Between its two wheels, a crawler's toothed belt needs something to run on when the pipe wall pushes it in. The rail lies on the flat side of a drive case, 54 mm wide and ending 209 mm from the drive axle, where a corner radius of 14 mm stops the flat at 195; that face is 40 mm from the axle's centre line and the belt's tooth tips, 3.5 mm long and one every 10 mm, pass at 44.3. The case has M4 threads at 58, 128 and 170 mm from the axle, 14 mm to one side of the middle, the same side on both runs. The two sprocket halves leave 57 mm between them. At worst 320 N presses the belt down at 0.16 m/s, in water and grit. 48 a year.

HDPE slides wet, takes up hardly any water and needs no grease. It is sawn from strip, with the ramps milled and the holes drilled in a jig.

At 4 mm thick it stands 0.3 mm clear of the teeth, so it rubs only when the belt is pushed in. It is 50 mm wide and passes between the sprocket halves with 3.5 mm each side. That lets it start 20 mm from the axle; it ends at 230, 21 mm beyond the case and 35 mm beyond its flat. Some 20 tooth tips of 3.5 × 50 mm bear on it at once, so 320 N is only 0.09 MPa. Under its share of that, 1.6 N/mm, the free end bends by about 1 mm, at 7 MPa; HDPE yields at some 25.

Both ends ramp down at 30° to 1.5 mm, so a tooth rides up instead of catching. The countersinks are 10 mm across, which sets the screws' heads 0.5 mm under the running face and leaves 1.25 mm of plastic under them. Flush heads, in countersinks of 9 mm, would leave nothing for wear: as grit wears the plastic down, the steel would stand proud and scrape the belt's teeth. A rail worn by 0.5 mm is replaced. Two rows of three holes make one rail fit either run; each uses one row.

The model, in FreeCAD:

```python
"""Slide rail. x counts from the drive axle, y from the case's face, 40 mm off the axle's centre line, and z from the middle of the case's width."""

import math
import FreeCAD as App
import Part
from FreeCAD import Vector


def sin(angle):
    return math.sin(math.radians(angle))


def cos(angle):
    return math.cos(math.radians(angle))


def grid(xs, ys):
    return [(x, y) for x in xs for y in ys]


def both(size, middle=0.0):
    return (middle - size, middle + size)


CLEAR = {2: 2.4, 3: 3.4, 4: 4.5, 5: 5.5, 6: 6.6, 8: 9.0, 10: 11.0}
SUNK_HEAD = 2.24  # ISO 10642: head over thread
SLIDE_X, SLIDE_W, SLIDE_T, SLIDE_SCREW_X, SLIDE_SCREW_Z = (20, 230), 50, 4, (58, 128, 170), 14
Y = Vector(0, 1, 0)


def countersunk(points, out, thread, depth, sunk=0):
    """Holes with their mouths at the points, open toward out, with 90 degree countersinks."""
    tools = []
    head = SUNK_HEAD * thread + 2 * sunk
    for point in points:
        tools.append(Part.makeCylinder(CLEAR[thread] / 2, depth, point, -out))
        tools.append(Part.makeCone(head / 2, 0, head / 2, point, -out))
    return tools


SLIDE_LAND, SLIDE_RAMP = 1.5, 30
SLIDE_SUNK = 0.52  # the screws' heads lie this far under the running face, for wear; the countersinks are 10 across


def make_slide_rail():
    (start, end), run = SLIDE_X, (SLIDE_T - SLIDE_LAND) * cos(SLIDE_RAMP) / sin(SLIDE_RAMP)
    points = [(start, 0), (end, 0), (end, SLIDE_LAND), (end - run, SLIDE_T), (start + run, SLIDE_T), (start, SLIDE_LAND)]
    outline = Part.makePolygon([Vector(x, y, -SLIDE_W / 2) for x, y in points + points[:1]])
    part = Part.Face(outline).extrude(Vector(0, 0, SLIDE_W))
    screws = [Vector(x, SLIDE_T, z) for x, z in grid(SLIDE_SCREW_X, both(SLIDE_SCREW_Z))]  # two rows, so that it suits either run
    for tool in countersunk(screws, Y, 4, SLIDE_T, SLIDE_SUNK):
        part = part.cut(tool)
    return part.removeSplitter()


result = make_slide_rail()
Part.show(result)
```
